- Outer half of a robot's upper arm, between a coupler and the elbow.
- Datum: the coupler's shoulder. The elbow plug's shoulder is 280 mm away.
- Both have a spigot 50.45 mm in diameter and 62 mm long that enters the tube, with three radial M6 threads at 120°, 19 mm from the shoulder.
- A stay with a 56.3 mm bore grips the tube from 40 to 56 mm and steadies a motor.
- Worst loads, with the arm's tip blocked and one drive at its peak: 540 N m of bending, or 400 N m of twist.
- A 7 mm cable runs inside; its plug is 18 mm across.
- Arm weight counts against payload. Outdoors; 40 a year.

The tube has to be light and fit two spigots closely. Drawn 7075-T6, 56 mm outside with a 3 mm wall, suits the stay and leaves 50 mm inside, ample for the cable and plug.

Drawn bores are not accurate enough for a bonded joint, so both ends are bored to 50.5 mm for 63 mm, 1 mm beyond the spigot. That leaves 0.05 mm for retaining compound. Three 6.6 mm holes at each end take the M6 screws, which back up the bond.

The bored end is the weakest section, with a modulus of 5,840 mm³. There 540 N m of bending gives 92 MPa, and 400 N m of twist gives 34 MPa in shear. A screw hole triples the bending stress to about 280 MPa, and in twist it raises a tension of four times the shear, about 140 MPa. Each stays well under 7075's yield. Sawing, boring and a drilling jig are all the machining it needs. Bare 7075 corrodes outdoors, so the outside is then painted, with the bored ends masked for the bond.

The part in CadQuery (millimetres):

```python
"""Upper arm tube."""

import cadquery as cq

EDGE = 0.5  # lead-in chamfer
CLEAR = {3: 3.4, 4: 4.5, 5: 5.5, 6: 6.6, 8: 9, 10: 11}  # ISO 273, medium
UPPER_ARM = 695
THICK_TUBE, TUBE_WALL = 56, 3
PLUG_COLLAR = 7
SPIGOT = 62
SOCKET_CUT = 0.5  # a tube's end is bored so much over its drawn size
TUBE_SCREWS, TUBE_SCREW_AT = 3, 19
COUPLER_AT = 335
BIG_HALF = 66

# diameter, start and end along the link
d, start, end = THICK_TUBE, COUPLER_AT + PLUG_COLLAR, UPPER_ARM - BIG_HALF - PLUG_COLLAR
length = end - start
socket_d = d - 2 * TUBE_WALL + SOCKET_CUT

tube = cq.Workplane("XY").circle(d / 2).circle(d / 2 - TUBE_WALL).extrude(length)

# A seat with a lead-in
socket = cq.Workplane("XY").circle(socket_d / 2).extrude(SPIGOT + 1)
tube = (
    tube.cut(socket)
    .cut(socket.translate((0, 0, length - SPIGOT - 1)))
    .faces("<Z or >Z")
    .edges(cq.selectors.RadiusNthSelector(0))
    .chamfer(EDGE)
)

# Rings of screw holes
screws = (
    cq.Workplane("YZ")
    .pushPoints([(0, TUBE_SCREW_AT), (0, length - TUBE_SCREW_AT)])
    .circle(CLEAR[6] / 2)
    .extrude(d)
)
for k in range(TUBE_SCREWS):
    tube = tube.cut(screws.rotate((0, 0, 0), (0, 0, 1), 360 * k / TUBE_SCREWS))

result = tube
```
